Folding propeller blades on a drone pivot between an aluminium hub and a top plate, 7.5 mm apart. The blade's root is glass-filled nylon, 6.5 mm thick, with a flat face 24 mm across and a brass pivot bush, 10 mm across, flush in its middle. One of these parts goes above the root and one below, to keep it from grinding on the metal and to give a light, steady friction.

Measured from the pivot's axis, a 6 mm shoulder screw passes through, and the hub's end is rounded to an 11 mm radius. The blade swings up to 95 degrees each way, mostly by hand. At full thrust its lift, 50 N about 200 mm out, tilts the root with 10 N m. Water and dust get in. Each drone uses 24, so 24,000 a year.

The gap leaves 0.5 mm on each side of the root, so this is a thin flat ring. I choose PET sheet: it slides well on aluminium, nylon and brass, and it hardly swells in water, so the friction stays the same in rain.

It is 20 mm across, as wide as the hub's rounded end allows with 1 mm to spare, because width is what resists the tilt. The 10 N m acts as a couple between opposite halves of the two rings, about 9 mm apart. That is 1.1 kN on 140 mm², or 8 MPa on average, well within PET's strength.

The 6.3 mm hole turns freely on the screw. A steel-rule die cuts outline and hole together from sheet, which suits 24,000 a year at next to no cost each.

The part in build123d (millimetres):

```python
"""Blade washer."""

from build123d import *

PIVOT_D = 6
WASHER_T = 0.5
WASHER_D = 20
UP = (Align.CENTER, Align.CENTER, Align.MIN)
COARSE = {3: 0.5, 4: 0.7, 5: 0.8}


def drill(*holes):
    """Cuts holes in the piece being built. The core hole of a thread runs two pitches deeper."""
    for h in holes:
        with Locations(Plane(h["at"], z_dir=h["along"])):
            Cylinder(h["d"] / 2, h["depth"], align=UP, mode=Mode.SUBTRACT)
            if h["tap"]:
                Cylinder((h["d"] - COARSE[h["d"]]) / 2, h["depth"] + 2 * COARSE[h["d"]], align=UP, mode=Mode.SUBTRACT)
            if h["sink"]:
                Cone(h["sink"] / 2, h["d"] / 2 - 0.5, (h["sink"] - h["d"]) / 2 + 0.5, align=UP, mode=Mode.SUBTRACT)


def drilled_tube(d, wall, length, holes):
    with BuildPart() as tube:
        with BuildSketch():
            Circle(d / 2)
            Circle(d / 2 - wall, mode=Mode.SUBTRACT)
        extrude(amount=length)
        drill(*holes)
    return tube.part


outside = WASHER_D
inside = PIVOT_D + 0.3
thickness = WASHER_T

result = drilled_tube(outside, (outside - inside) / 2, thickness, [])
```
